A robot's pedestal is screwed to a welded base whose deck is only 6 mm steel sheet. We need something on the deck that gives the screws thread and the pedestal a true seat.

Take the pedestal's axis as datum. Its foot is a plate 256 mm square and 14 mm thick, with eight M12 x 30 screws at (±105, ±65) and (±65, ±105) mm. Under the deck, two tubes run lengthwise, covering 85 to 135 mm on either side of the axis, and a wide cross tube begins 77 mm behind it.

The arm tips the pedestal with up to 749 N m in any direction. Any slope in the seat shows up at the end of a 1.65 m arm, and the base will have warped from welding by then. One per station, 400 stations a year.

Six millimetres of deck is too little thread for M12, and a welded deck isn't flat. A thick S235 plate welded on top cures both. It is cut by laser, then faced and tapped once the base is welded, so the warp is milled away.

The finished thickness is 19 mm. The screws pass 14 mm of foot and engage 16 mm, so they stop short of the deck. The 3 mm left under them is too short for the tap's lead, so the core holes are drilled on through the deck, which gives the tap 6 mm more. The load is light for them: taken about the foot's edge, 749 N m puts under 1 kN on the worst screw.

I make the pad 266 mm square. That is 5 mm more than the foot all round, and its two side edges, at 133 mm, lie over the lengthwise tubes. The pedestal's load then goes into the tubes and doesn't bend the sheet between them. The corners are rounded to 10 mm.

CAD program (FreeCAD, mm):

```python
"""Column pad."""

import FreeCAD as App
import Part
from FreeCAD import Vector


def corners(x, y, about=(0, 0)):
    return [(about[0] + i * x / 2, about[1] + k * y / 2) for i in (-1, 1) for k in (-1, 1)]


PAD_SIDE = 266
PAD_THICK = 19
COLUMN_BOLTS = corners(210, 130) + corners(130, 210)


def slab(width, depth, radius, z0, z1, at=(0, 0)):
    """A rectangle with round corners, extruded between two heights."""
    box = Part.makeBox(width, depth, z1 - z0, Vector(at[0] - width / 2, at[1] - depth / 2, z0))
    upright = [e for e in box.Edges if e.BoundBox.ZLength > (z1 - z0) / 2]
    return box.makeFillet(radius, upright)


def column_pad_holes():
    # M12, tapped through
    return [Part.makeCylinder(12 / 2, PAD_THICK, Vector(x, y, 0)) for x, y in COLUMN_BOLTS]


def column_pad_blank(stock=0):
    return slab(PAD_SIDE, PAD_SIDE, 10, 0, PAD_THICK + stock)


result = column_pad_blank().cut(column_pad_holes())
Part.show(result)
```
